The two tubes of a crossbeam are open at their ends, and an end plate must be screwed on there and come off for service. Something inside each tube end has to take the screws.

- Tube: 100 mm high, 50 mm wide, wall 4 mm, inner corner radius 4 mm.
- Two M8 screws per tube end, on the vertical centre line, 25 mm above and below the tube's middle.
- The end plate must lie flat on the tube's end.
- The tube's side walls can be drilled with 6 mm holes for welding, centred 6 mm from the end. No weld may stand out from the end face.
- The end plate carries a light shaft bearing, about 100 N. The threads must survive repeated opening.
- 48 a year.

A 4 mm tube wall can't hold an M8 screw in its end, so a block inside the tube carries the threads. It is laser-cut from 12 mm S235 plate and tapped after welding. Twelve millimetres is 1.5 times the screw's diameter, enough for a mild-steel thread that is opened now and then. It also centres the plug on the weld holes, 6 mm from the end.

The tube measures 42 x 92 mm inside. The plug is 41.4 x 91.4 mm, which leaves 0.3 mm a side in a tube of exact size, and its 5 mm corners clear the tube's 4 mm ones. Not every tube is so exact: a welded one has a seam inside that can stand 1 mm high, and a wall that is 10% too thick takes 0.4 mm from its side. So the seam is ground flush over the last 15 mm of the tube before the plug goes in, and a plug that still binds is ground at its top and sides, never at its bottom. The outline sits 0.3 mm low against the two threads: the plug rests on the tube's floor and the threads still lie on the tube's middle.

Flush with the end and welded only through the side walls, it leaves the face flat.

The part in build123d (millimetres):

```python
"""Tube plug. The origin is on the tube's middle, 12 mm in from its end; y points up and z out of the tube."""

from types import SimpleNamespace as Sizes
from build123d import *

CROSS = Sizes(length=1900, w=50, h=100, wall=4, y=85, seat_w=30, seat_t=10)
END = Sizes(t=12, plug_t=12, play=0.3, screws=50, relief=27, float=0.5, plug_weld=6, plug_welds=66)
PZ = (0, 0, 1)
BELOW = (Align.CENTER, Align.CENTER, Align.MAX)
BOTH = (1, -1)


def facing(points, way):
    """A place at each point, with its z axis along way."""
    return [Plane(point, z_dir=way).location for point in points]


def drill(points, out, d, depth):
    """Holes from points on a face that looks along out."""
    with Locations(*facing(points, out)):
        Cylinder(d / 2, depth, align=BELOW, mode=Mode.SUBTRACT)


inset = 2 * (CROSS.wall + END.play)
with BuildPart() as plug:
    with BuildSketch():
        with Locations((0, -END.play)):
            RectangleRounded(CROSS.w - inset, CROSS.h - inset, CROSS.wall + 1)
    extrude(amount=END.plug_t)
    drill([(0, s * END.screws / 2, END.plug_t) for s in BOTH], PZ, 8, END.plug_t)

result = plug.part
```
